A ring of screws joins a robot's upper arm to its elbow. Their heads lie open in a groove and need a cover against dust, splashes and snagged sleeves.

- Groove: floor 103.6 mm across, 10 mm wide, 1.2 mm deep.
- The arm is 106 mm across on both sides of it.
- Ten countersunk M4 heads lie 0.2 mm below the floor on the groove's middle line. Their countersinks are 9.4 mm across at the floor.
- The cover may stand at most 0.6 mm proud.
- It must come off and go back by hand, without adhesive, and must not creep round while the arm moves.
- Indoors, up to 40 °C ambient, IP54.
- 1,000 a year.

An elastic ring needs no fastener and no joint, so I mould it endless in EPDM, which ages slowly and stays supple. Compression moulding suits so plain a section.

It fills the groove's 10 mm width, so 0.3 mm of rubber seals on each side of the 9.4 mm countersinks. The bore is 101 mm, 2.6 mm under the floor's diameter. That stretch of 2.6% presses the band on the floor all round and keeps it from creeping. A bore only 0.8 mm under the floor's diameter would not hold every band. A usual moulding tolerance of about 0.7 mm on the bore, and the 0.3 mm by which the rubber outgrows the arm from 20 to 40 °C, use up more than the 0.8 mm. Of the 2.6 mm grip, 1.6 mm is left in the worst case. The band is moulded 10.1 mm wide, as the stretch narrows it to the groove's 10 mm.

To pass over the 106 mm arm it stretches about 5%, which is easy by hand. Being endless, it goes over the arm's end before the elbow is joined, and waits on the slimmer arm behind the groove while the screws go in. It rolls back there whenever they must be reached. To change a torn one, leave the elbow on, as the cables inside the arm would still bar the way. Take off the gripper, lay the hose and cable outside the arm back past the groove, and draw a new band over tool, wrist and elbow. The longest way round the elbow is about 480 mm against the band's 317 mm, so it stretches by about half, which EPDM bears and two hands manage.

The moulded outside is 104.2 mm, so the rubber is 1.6 mm thick. In the groove it stands about 0.4 mm proud. That is within the limit and lets a fingernail find the edge.

CAD program (CadQuery, mm):

```python
"""Arm top band."""

import cadquery as cq

BAND_T = 1.2  # depth of the groove for the rubber band over each seam's screws
BAND_GRIP = 1.3  # its bore is moulded so much under the groove's radius
RUBBER_T = 1.6  # its thickness as moulded
BAND_SPARE = 0.1  # it is moulded so much wider than the groove, as the stretch narrows it

r, rim, band = 53, 3, 10

bore_r = r - BAND_T - BAND_GRIP

result = (
    cq.Workplane("XY")
    .workplane(offset=rim - BAND_SPARE / 2)
    .circle(bore_r + RUBBER_T)
    .circle(bore_r)
    .extrude(band + BAND_SPARE)
)
```
